The front wall of a laboratory analyzer's console closes the hood and carries two control panels. Measure from the console's centreline and from the floor plate on which the hood stands.

- Side walls: inner faces 402 mm either side of the centreline. Their 22 mm flanges turn inward at top and bottom, with 1.5 mm inner bend radii, and leave 1.5 to 205 mm of height free. The wall is joined to these flanges.
- Control panels: centres 317.5 mm either side and 98.5 mm up. Each lies against the wall's rear face and is held by four M3 screws at ±79.5 and ±70 mm from its centre, which pass through to a frame in front.
- Front cover: 457 mm wide, centred, from the floor plate to 197 mm up. Its 8 mm edges fold back and are welded to the wall's front between the two frames.
- An area of 151 x 173 mm must stay open at each panel.
- Finger pushes of about 20 N; occasional splashes of reagent.
- 25 a year.

A wide, shallow wall with two large windows needs stiff edges more than thickness. I laser-cut it from 1.5 mm DC01 steel, which spot-welds to the side flanges, and paint it with the hood.

The top and bottom edges fold back 22 mm, so the wall becomes a channel. At 203.5 mm high it nests exactly between the side walls' flanges, and the laps take the welds. It is 801 mm wide, which leaves 1.5 mm at each end and keeps its corners out of the side walls' 1.5 mm bends.

The two windows are 151 x 173 mm with 2 mm corners. The 3.4 mm screw holes leave only 2.3 mm of sheet beside each window, and 1.8 mm at the wall's ends. That is enough, because the strip is clamped between panel and frame and carries nothing alone. Below each window 10.5 mm remain to the channel's edge, clear of the bend. Between the windows 484 mm of sheet stay whole.

CAD program (FreeCAD, mm):

```python
"""Console front. A channel that nests between the flanges of the sides.
It lies on its front face, z = 0, with its flanges rising toward the rear; y points up the wall, and y = 0 is 103.25 mm above the floor plate."""

import FreeCAD as App
import Part
from FreeCAD import Vector

SKIN = 1.5  # covers of steel and aluminium; every bend has an inner radius of one thickness
CLEAR = {3: 3.4, 3.5: 4, 4: 4.5, 4.8: 5.5, 5: 5.5, 6: 6.6, 8: 9}
BENCH_Z = 640
CONSOLE_W = 810
DECK_Z = 885
PLINTH_H = 37
FLOOR_Z = BENCH_Z + PLINTH_H
WALL_H, WALL_FLANGE = DECK_Z - SKIN - FLOOR_Z, 22
BEZEL_W = 175
BEZEL_H = 197
BEZEL_RAIL = 12
PANEL_X, PANEL_Z = (CONSOLE_W - BEZEL_W) / 2, FLOOR_Z + BEZEL_H / 2
PANEL_SCREWS = [(x, y) for x in (-79.5, 79.5) for y in (-70, 70)]


def block(x, y, z):
    """A box between two x, two y and two z."""
    return Part.makeBox(x[1] - x[0], y[1] - y[0], z[1] - z[0], Vector(x[0], y[0], z[0]))


def drilled(d, points, depth):
    return [Part.makeCylinder(d / 2, depth, Vector(*p)) for p in points]


def cutout(w, h, r, point, t):
    """A box on z = 0 around point, with rounded upright edges."""
    x, y = point
    box = block((x - w / 2, x + w / 2), (y - h / 2, y + h / 2), (0, t))
    upright = [e for e in box.Edges if abs(e.CenterOfMass.z - t / 2) < 1e-6]
    return box.makeFillet(r, upright)


def folded(x, y, z, r):
    """A box whose two lower edges along x are rounded."""
    box = block(x, y, z)
    bends = [e for e in box.Edges
             if abs(e.CenterOfMass.z - z[0]) < 1e-6
             and min(abs(e.CenterOfMass.y - v) for v in y) < 1e-6]
    return box.makeFillet(r, bends)


def pan(w, d, t, height):
    """A sheet of w x d on z = 0, with front and rear walls of that height folded up."""
    outside = folded((-w / 2, w / 2), (-d / 2, d / 2), (0, height), 2 * t)
    inside = folded((-w / 2 - 1, w / 2 + 1), (-d / 2 + t, d / 2 - t), (t, height + 1), t)
    return outside.cut(inside)


WALL_W = CONSOLE_W - 6 * SKIN
WALL_Z = FLOOR_Z + WALL_H / 2


def panel_opening(x, y, t):
    opening = cutout(BEZEL_W - 2 * BEZEL_RAIL, BEZEL_H - 2 * BEZEL_RAIL, 2, (x, y), t)
    return [opening] + drilled(CLEAR[3], [(x + u, y + v, 0) for u, v in PANEL_SCREWS], t)


part = pan(WALL_W, WALL_H - 2 * SKIN, SKIN, WALL_FLANGE)
for x in (-PANEL_X, PANEL_X):
    part = part.cut(panel_opening(x, PANEL_Z - WALL_Z, SKIN))

result = part.removeSplitter()
Part.show(result)
```
